This part closes the top of a guillotine's frame and takes the push of its two cylinders. It rests on two side plates, each 25 mm thick and 260 mm deep, with outer faces 1,720 mm apart. From the middle of the width and the entry edge, each cylinder hangs from a pair of 25 mm lugs, 36 mm apart, centred 500 mm out and 130 mm in, and pushes up with 56 kN. A rib 20 mm thick and 160 mm deep runs underneath between the sides, 190 mm in. The whole shear, about 1 t, is also lifted here by four M24 eye bolts. Six a year, in a dry hall.

Two loads meet here: 112 kN upward at full oil pressure and the shear's weight on the crane. A laser-cut S235 plate, 260 × 1,720 × 25 mm, covers both side plates to their outer faces and is welded to them from inside.

Alone it would fail. Each cylinder gives 56,000 × 348 = 19.5 kN m, and the flat plate would see about 720 MPa. Welded to the rib it becomes a T section, and by plain bending the stress at the rib's lower edge falls to about 108 MPa. But the rib's middle stands 70 mm behind the cylinders' line. The lopsided section bends askew, which raises the 108 to about 119 MPa, and each cylinder also twists the crown with 56,000 × 70 = 3.9 kN m, which puts about 44 MPa of shear in the rib. Together that is √(119² + 3 × 44²) = 141 MPa, against a yield of 225 MPa at this thickness, so the crown holds.

The four M24 threads are cut straight into the plate, with 25 mm of engagement. They sit at 560 and 690 mm from the middle, 105 mm from the entry edge, between the cylinder lugs and the side plates. No separate lifting lugs are needed.

The part in CadQuery (millimetres):

```python
"""Shear crown."""

import cadquery as cq

SIDES = (-1, 1)
SHEAR_X = (7230, 7490)
SHEAR_HALF = 860
SHEAR_PLATE = 25
EYES = [(7335, side * y) for side in SIDES for y in (560, 690)]

holes = [(x - SHEAR_X[0], y) for x, y in EYES]

result = (
    cq.Workplane("XY")
    .box(SHEAR_X[1] - SHEAR_X[0], 2 * SHEAR_HALF, SHEAR_PLATE, centered=(False, True, False))
    .faces(">Z")
    .workplane(origin=(0, 0, SHEAR_PLATE))
    .pushPoints(holes)
    .hole(24)
)
```
